- Carries a drain's seal up and down in the foot of a 16 bar filter bowl, and lets the water out.
- Heights are from the lower end of the bowl's neck, with the drain in its middle position.
- Bowl: M9 × 1 female thread from 0 to 6.5 mm, then a well, widening from 11 to 11.1 mm at 12.4 mm, to be sealed by an 8.5 × 1.5 mm O-ring.
- Travel: 1 mm up, where the knob meets the neck; 1.5 mm down, where this part must land on the well's floor.
- Drain seal: 6 × 1.5 mm O-ring, underside at 11.7 mm, open to a cone from above.
- Spring: 5 mm outside, foot at 6.5 mm.
- Knob: 7.42 mm bore, from 1 to 5.4 mm below the neck. It goes on once this part is in the bowl, for good.
- The part enters through the bowl and is turned from below.
- Pressure thrust: 1.6 MPa × 95 mm² = 152 N.
- Wet, oily, 0 to 50 °C; 50,000 a year.

Since the screw enters from inside the bowl, everything below its thread must pass through that thread. The knob's seat is therefore a 7.5 mm knurl, under the thread's 8 mm core. The knurl carries the torque, and the end is flared to 9.4 mm beneath the knob to keep it on. Flaring needs a ductile metal, so I turn the part from C260 brass; free-cutting brass could split. It is nickel plated.

The bore is a broached hexagon for a 4 mm key. It drives the screw home from below and afterwards serves as the water's way out, with about 14 mm².

The head is 10.8 mm across. Its groove squeezes the O-ring by about 14% in the slightly tapered well, and its underside sits 1.5 mm above the well's floor, which sets the outward stop.

The pocket on top is 8.8 mm across and 1.6 mm deep. It nips the seal's 9 mm outside, so the ring stays when the cone lifts. A 5.5 mm bore below it houses the spring.

The part in FreeCAD (millimetres):

```python
"""Drain screw, drawn as flared. Z = 0 is the flare's underside, 6 mm below the lower end of the bowl's neck in the drain's middle position."""

import math

import FreeCAD as App
import Part
from FreeCAD import Vector

CORD = 1.5
DRAIN_THREAD = (9, 1)
WELL_D = 11
WELL_Z = 12.5
DRAIN_KNOB_H = 5
KNURL_D, DRAIN_BORE, SPRING_BORE, SPRING_Z, DRAIN_SEAT, DRAIN_TOP, SEAL_BORE = 7.5, 4.05, 5.5, 12.5, 17.7, 19.3, 6
DRAIN_OPEN = 1.5


def profile(points):
    """A closed outline."""
    corners = [Vector(x, 0, z) for x, z in points]
    return Part.Face(Part.makePolygon(corners + corners[:1]))


def band(r0, r1, z0, z1):
    return profile([(r0, z0), (r1, z0), (r1, z1), (r0, z1)])


def revolve(face):
    return face.revolve(Vector(0, 0, 0), Vector(0, 0, 1), 360)


def turn_down(shape, grooves):
    for r, z0, z1 in grooves:
        shape = shape.cut(revolve(band(r, 20, z0, z1)))
    return shape


FLARE_T, FLARE_BORE, FLARE_Z = 0.6, 6.3, 1.2
DRAIN_HEAD, SEAL_POCKET = WELL_Z + DRAIN_OPEN, SEAL_BORE + 2 * CORD - 0.2
DRAIN_STEM = [(KNURL_D / 2, FLARE_T), (KNURL_D / 2, DRAIN_KNOB_H), (DRAIN_THREAD[0] / 2, DRAIN_KNOB_H + 0.8),
              (DRAIN_THREAD[0] / 2, DRAIN_HEAD), (WELL_D / 2 - 0.1, DRAIN_HEAD), (WELL_D / 2 - 0.1, DRAIN_TOP)]
DRAIN_GROOVE, DRAIN_RING_Z = 8.5, DRAIN_HEAD + 1.8
DRAIN_GROOVES = [(3.8, DRAIN_HEAD - 1.6, DRAIN_HEAD), (DRAIN_GROOVE / 2, DRAIN_RING_Z - 1, DRAIN_RING_Z + 1)]
flare = (4.7, FLARE_T)

# Its top holds the drain's seal, its bore takes a 4 mm hexagon key, and its end is flared under the knob
screw = revolve(profile([(FLARE_BORE / 2, FLARE_T), *DRAIN_STEM, (SEAL_POCKET / 2, DRAIN_TOP), (SEAL_POCKET / 2, DRAIN_SEAT), (SPRING_BORE / 2, DRAIN_SEAT),
                         (SPRING_BORE / 2, SPRING_Z), (0, SPRING_Z), (0, FLARE_Z), (FLARE_BORE / 2, FLARE_Z)]))
screw = screw.fuse(revolve(band(FLARE_BORE / 2, flare[0], FLARE_T - flare[1], FLARE_T)))
screw = turn_down(screw, DRAIN_GROOVES)
key_r = DRAIN_BORE / 2 / math.cos(math.radians(30))
corners = [Vector(key_r * math.cos(math.radians(a)), key_r * math.sin(math.radians(a)), 0) for a in range(0, 360, 60)]
key = Part.Face(Part.makePolygon(corners + corners[:1])).extrude(Vector(0, 0, SPRING_Z))
screw = screw.cut(key).removeSplitter()

result = screw
Part.show(result)
```
